This hood closes the top of an axis's carriage and guides the steel sealing strip that runs through it. Heights are from the mounting face, lengths and widths from the carriage's middle.
- Payload lands, 4.7 wide and 38 long, at ±11.25, must stand free; their tops are at 38 and carry a flat plate.
- Side pads, 30.5 wide over both and 30 long, reach up to 35.7.
- Outside the pads, 16 from the middle, the lands have free undersides at 34.4, out to 13.5 from the centreline.
- The axis's top is at 32 and moves past; the end caps come to 33 from the middle, and 1.4 nearer in a crash.
- Strip: 16 wide, 0.1 thick, bed at 31.7, crest at 35.8. It must be pressed down at ±25.3, height 32.6, where it slopes by 10 degrees, with 1 to 2 N.
- IP40. It comes off by hand to change the strip.
- 6,000 a year.

The top lies at 37.5 mm, half a millimetre under the lands, so the payload plate never rests on plastic. The rim runs at 32.8 mm, 0.8 mm above the moving body and below the 1 mm that IP40 allows. A length of 60 mm leaves 3 mm to the caps, enough for the crash.

Acetal suits both jobs, snapping and sliding. Two shoes under the roof, sloped like the strip, lay it back in its bed. Toward the ends the hood's side walls leave the strip about 0.25 mm a side and keep it straight.

Four barbs on the side walls catch under the lands, and the strip's spring on the shoes holds them up there. They sit below the windows for the lands, so the mould's steel reaches through these to form them and no slides are needed. The windows have 0.2 mm of play along the lands' flanks. To take the cover off, its side walls are pulled outward.

CAD program (build123d, mm):

```python
"""Carriage cover."""

import math
from build123d import *

SIZE = 32  # width and height of the profile
DRAFT = 1
CORE_DRAFT = 2
BED_Z = 31.7
BRIDGE_L = 30
LAND_X = 11.25
LAND_W = 4.7
LAND_L = 38
LAND_TOP = 38
PAD_L = BRIDGE_L
PAD_TOP = 35.7
STRIP_T = 0.1
CREST_R, TROUGH_R, WAVE_ANGLE = 100, 55, 13  # the wave is one crest between two troughs
WAVE_RUN = (CREST_R + TROUGH_R) * math.sin(math.radians(WAVE_ANGLE))
COVER_W, COVER_Z, COVER_TOP, WING_X = 29.6, 32.8, 37.5, 8.9  # the cover's two wings are flat on top
NOSE_W, NOSE_TOP, SLOPE_Y, SLOPE_DROP = 18.5, 37.4, 17, 0.7  # the hood between them falls toward its noses
COVER_L, COVER_WALL, COVER_ROOF, SHOULDER_Y, CORNER_Y = 60, 1, 1.2, 26.5, 24.5
CHEEK_Y = LAND_L / 2 + 1  # from here to the noses, the hood's side walls guide the strip's edges
SHOE_ANGLE, SHOE_L, SHOE_R = 10, 1.5, 0.4  # a shoe presses the strip down where its trough is this steep
COVER_PLAY, COVER_EDGE_R = 0.2, 0.3
LATCH_PLAY = 0.3  # how far each barb can go on past its catch
BARB_X, BARB_Y, BARB_L, BARB_TOP = 13.1, 16.3, 1.6, 34.35  # on the free ends of the side walls: about 30 N snaps the cover on


def across(y, z=0):
    """The plane across the axis at y; its normal points to -y."""
    return Plane((0, y, z), x_dir=(1, 0, 0), z_dir=(0, -1, 0))


def panel(width, bottom, top, radius, x=0):
    """A rounded rectangle between two heights."""
    with BuildSketch(mode=Mode.PRIVATE) as shape:
        with Locations((x, (bottom + top) / 2)):
            RectangleRounded(width, top - bottom, radius)
    return shape.sketch


def drafted(outline, plane, reach, angle=DRAFT):
    """The outline extruded from the plane, narrowing as it goes; a negative angle widens it."""
    with BuildPart(mode=Mode.PRIVATE) as prism:
        with BuildSketch(plane):
            add(outline)
        way = plane.z_dir * math.copysign(1, reach)
        extrude(amount=abs(reach), dir=way)
        draft(prism.faces().filter_by(plane, reverse=True), Plane(plane.origin, z_dir=way), angle)
    return prism.part


def cover_body(wall=0, roof=0):
    """The outside of the carriage cover, or with a wall and a roof the room inside it."""
    rim, side, end, top = Plane.XY.offset(COVER_Z), COVER_W / 2 - wall, COVER_L / 2 - wall, NOSE_TOP - roof
    with BuildPart(mode=Mode.PRIVATE) as hood:
        add(drafted(panel(NOSE_W - 2 * wall, -end, end, 0.5), rim, top - COVER_Z + 1))
        with BuildSketch(Plane.YZ) as flank:
            ridge = end - (0.3 if wall else 0.6)  # where the slope rounds over into the nose
            brow = [(ridge + 1.6, COVER_Z), (ridge + 1.6, top - SLOPE_DROP - 1.6), (ridge, top - SLOPE_DROP), (SLOPE_Y, top)]
            Polygon(brow + [(-y, z) for y, z in reversed(brow)], align=None)
            fillet(flank.vertices().group_by(Axis.Y)[-2], 1.2)
            fillet(flank.vertices().group_by(Axis.Y)[-1], CREST_R)
        extrude(amount=SIZE, both=True, mode=Mode.INTERSECT)
        walls = [face for face in hood.faces() if abs(face.normal_at().Z) < 0.1]
        fillet([face.edges().sort_by(Axis.Z)[k] for face in walls for k in range(3, len(face.edges()))], COVER_EDGE_R)
    with BuildSketch(mode=Mode.PRIVATE) as plan:
        inner = NOSE_W / 2 if wall else WING_X
        Polygon((inner, wall - SHOULDER_Y), (side, wall - CORNER_Y), (side, CORNER_Y - wall), (inner, SHOULDER_Y - wall), align=None)
        fillet(plan.vertices(), 0.5)
    with BuildPart(mode=Mode.PRIVATE) as body:
        add(drafted(plan.sketch, rim, COVER_TOP - roof - COVER_Z))
        fillet(body.faces().sort_by(Axis.Z)[-1].edges(), COVER_EDGE_R)
        mirror(about=Plane.YZ)
        add(hood.part)
        if wall:  # the hood's side walls are left out between the lands
            add(drafted(panel(2 * LAND_X, -CHEEK_Y, CHEEK_Y, 0.5), rim, COVER_TOP - roof - COVER_Z))
    return body.part


def cover_windows():
    """The lands stand through these."""
    reach = LAND_L / 2 + 1.5 * COVER_PLAY
    return [drafted(panel(LAND_W + 2 * COVER_PLAY, -reach, reach, 0.3, side * LAND_X), Plane.XY.offset(BARB_TOP), LAND_TOP - BARB_TOP, -DRAFT) for side in (-1, 1)]


def cover_notches():
    """The side pads stand through these."""
    reach = PAD_L / 2 + 2 * COVER_PLAY
    return drafted(panel(SIZE + 2, -reach, reach, 0.5), Plane.XY.offset(COVER_Z), PAD_TOP + LATCH_PLAY - COVER_Z, CORE_DRAFT)


inner, roof = COVER_W / 2 - COVER_WALL, NOSE_TOP - COVER_ROOF
sole = Vector(WAVE_RUN, BED_Z + TROUGH_R + STRIP_T / 2) + Vector(0, STRIP_T / 2 - TROUGH_R).rotate(Axis.Z, -SHOE_ANGLE)
heel, toe = (sole + Vector(way * SHOE_L / 2, 0).rotate(Axis.Z, -SHOE_ANGLE) for way in (-1, 1))
lean = (roof - sole.Y) * math.tan(math.radians(DRAFT))
with BuildPart() as cover:
    add(cover_body())
    add(cover_body(COVER_WALL, COVER_ROOF), mode=Mode.SUBTRACT)
    add(cover_windows(), mode=Mode.SUBTRACT)
    add(cover_notches(), mode=Mode.SUBTRACT)
    with BuildSketch(Plane.YZ) as shoes:  # they lay the strip back in its bed
        Polygon(heel, toe, (toe.X + lean, roof), (heel.X - lean, roof), align=None)
        fillet(shoes.vertices().sort_by(Axis.Y)[:2], SHOE_R)
        mirror(about=Plane.YZ)
    extrude(amount=(NOSE_W - COVER_WALL) / 2, both=True)
    with BuildSketch(across(-BARB_Y), across(BARB_Y)):  # barbs; the strip's spring on the shoes holds them up against the lands
        Polygon((inner, COVER_Z), (inner + 0.3, COVER_Z), (inner + 0.3, BARB_TOP), (BARB_X, BARB_TOP), (BARB_X, BARB_TOP - 0.15), align=None)
        mirror(about=Plane.YZ)
    extrude(amount=BARB_L / 2, both=True)

result = cover.part
```
